We need the shaft that takes the crank's torque to the pinion of a hand winch. Measure from the inner face of the crank-side wall, positive into the winch.

- Near bush: bore 13 mm, from -6.5 to 2.5.
- Pinion: 7.5 mm wide, from 2.6 to 10.1, with a hexagonal hole 13.1 mm across flats. It is loose and must be kept against the near bush.
- Far bush: bore 15.15 mm, from 79.5 to 88.5. The shaft goes in through this one.
- A DIN 6799 size 10 E-ring runs against the far bush's inner face.
- Crank arm: 5 mm thick, seated at -14, with a 12.2 mm hole that has two flats 8.7 mm apart. An M12 locknut clamps it; allow 14.4 mm for its height.

Worst load is 200 N on the grip, at 165 mm radius and 95.5 mm outside the arm's seat. Outdoors; 60,000 a year.

Since the shaft enters through the larger bush, every step goes down toward the crank. I start from 15 mm bright bar, which runs in the far bush as drawn with 0.15 mm of play.

A hexagon 13 mm across flats is the largest that 15 mm bar gives, and its shoulder keeps the pinion against the near bush. The journal beyond is 12.85 mm, so the pinion slides over it. A second shoulder seats the arm, and the M12 end carries two flats 8.5 mm apart along its 20 mm.

Those flats are the weak section. The grip load bends them with 200 × 95.5 = 19 N·m, about 160 MPa on 120 mm³, and 33 N·m of torsion comes on top. That calls for C45, hardened and tempered.

The E-ring's groove is 10 mm in diameter and 1.25 mm wide, placed to leave 0.3 mm to the far bush. Both ends are turned, the flats milled, and the shaft zinc plated. It is 123.5 mm long.

The part in CadQuery (millimetres):

```python
"""Drive shaft. From its far end; z points to the crank."""

import cadquery as cq

PLATE = 3
BASE_W = 88
INSIDE = BASE_W / 2 - PLATE
PINION_PLATES = 3
PINION_PLATE = 2.5
PINION_T = PINION_PLATES * PINION_PLATE
SHAFT_D = 15
SEAT_FLATS = 13
BUSH_BORE, RUNNING_PLAY = 13, 0.15  # pressing a bush in and the plating take up a third of the play
JOURNAL_D = BUSH_BORE - RUNNING_PLAY
THREAD_D = 12
THREAD_L = 20
CRANK_FLATS = 8.5
RING_GROOVE = 10
RING_T = 1.2
BUSH_L = 6.5
BUSH_FLANGE_H = 2.5
PINION_Y = -INSIDE + BUSH_FLANGE_H + 0.1 + PINION_T  # its inner face
RING_Y = INSIDE - BUSH_FLANGE_H - 0.3
SHAFT_END_Y = INSIDE + BUSH_L + 1
CRANK_Y = -55
GROOVE_AT, SEAT_AT, JOURNAL_AT, SHOULDER_AT = (SHAFT_END_Y - y for y in (RING_Y, PINION_Y, PINION_Y - PINION_T + 0.2, CRANK_Y))
SHAFT_L, RING_GROOVE_W = SHOULDER_AT + THREAD_L, RING_T + 0.05

body, journal, groove, thread = SHAFT_D / 2, JOURNAL_D / 2, RING_GROOVE / 2, THREAD_D / 2
shaft = (
    cq.Workplane("XZ")
    .polyline([(0, 0), (body - 0.5, 0), (body, 0.5), (body, GROOVE_AT), (groove, GROOVE_AT), (groove, GROOVE_AT + RING_GROOVE_W),
               (body, GROOVE_AT + RING_GROOVE_W), (body, JOURNAL_AT - 0.5), (body - 0.5, JOURNAL_AT), (journal, JOURNAL_AT),
               (journal, SHOULDER_AT), (thread, SHOULDER_AT), (thread, SHAFT_L - 1.3), (thread - 1.3, SHAFT_L), (0, SHAFT_L)])
    .close()
    .revolve(360, (0, 0), (0, 1))
)

six_flats = (
    cq.Workplane("XY", origin=(0, 0, SEAT_AT))
    .circle(SHAFT_D)
    .polygon(6, SEAT_FLATS, circumscribed=True)
    .extrude(THREAD_L)
    .rotate((0, 0, 0), (0, 0, 1), 30)
)
two_flats = (
    cq.Workplane("XY", origin=(0, 0, SHOULDER_AT))
    .circle(SHAFT_D)
    .rect(SHAFT_D + 1, CRANK_FLATS)
    .extrude(THREAD_L)
)

result = shaft.cut(six_flats).cut(two_flats)
```
